On a vehicle whose wheel beams rock against each other, a levelling link pulls on each beam through a ball joint, and this part anchors that joint in the beam. Take the beam's inner face as zero, counting outward through the beam. The ball's centre is at −32 and its stud seats at −4; the stud has a 19 mm shoulder 5 long, then M16 × 1.5, 25 long in all. The beam's walls lie at 0 to 2.28 and 89.72 to 92, and their holes will be cut to suit. A cover stands at 98.35. Between 48.5 and 71.5 a drive chain runs past, its plates 32 mm from the stud's axis. The link pushes and pulls at right angles to the stud with 2.7 kN. Yearly need: 120.

A stud screwed into one thin wall would tear it, so the post crosses the whole beam and is welded into both walls. It is turned from S355 bar, 99 mm long, from −4 to 95, which leaves 3 mm to the cover.

The inner 44 mm are 32 in diameter, to leave metal round the thread. A 19.5 counterbore, 5.5 deep, lets the stud's shoulder in, so its face seats squarely; the M16 × 1.5 thread follows, down to 29. Beyond that the post steps down to 22. This gives the chain 21 mm of room for slack, where the full diameter would give 16, and lets the post go in from the inner side.

The outer wall reacts with 2.7 × 33 / 90 = 1.0 kN. At the step, 51 mm away, that makes 51 N m, or 49 MPa in the 22 mm neck, the most highly stressed section.

The model, in CadQuery:

```python
"""Link post. Z counts outward from its inner end, which lies at -4 from the beam's inner face."""

import math
import cadquery as cq

BEAM_X1 = 414
LINK_X = 290
JOINT_DROP = 28
LINK_THREAD = 16
LINK_PITCH = 1.5
STUD_SHOULDER = (19, 5)
POST_D, POST_NECK_D, POST_NECK_X = 32, 22, 362  # the rear chain passes its neck
LEAD = 1

POST_X = (LINK_X + JOINT_DROP, BEAM_X1 + 3)
POST_TAP, POST_DRILL, POST_COUNTERBORE = (LINK_THREAD, 29), (LINK_THREAD - LINK_PITCH, 33), (STUD_SHOULDER[0] + 0.5, STUD_SHOULDER[1] + 0.5)


def blind_tap(tap, drill):
    """A blind tapped hole that starts at z = 0."""
    (d, thread), (core, drilled) = tap, drill
    tip = drilled + core / 2 * math.tan(math.radians(20))
    return (
        cq.Workplane("XZ")
        .polyline([(0, 0), (d / 2, 0), (d / 2, thread), (core / 2, thread), (core / 2, drilled), (0, tip)])
        .close()
        .revolve(360, (0, 0, 0), (0, 1, 0))
    )


def make_link_post():
    post = (
        cq.Workplane("XY")
        .circle(POST_D / 2)
        .extrude(POST_NECK_X - POST_X[0])
        .faces("|Z")
        .edges()
        .chamfer(LEAD)
        .faces(">Z")
        .workplane()
        .circle(POST_NECK_D / 2)
        .extrude(POST_X[1] - POST_NECK_X)
        .faces(">Z")
        .edges()
        .chamfer(LEAD)
    )
    counterbore = cq.Workplane("XY").circle(POST_COUNTERBORE[0] / 2).extrude(POST_COUNTERBORE[1])
    return post.cut(blind_tap(POST_TAP, POST_DRILL)).cut(counterbore)


result = make_link_post()
```
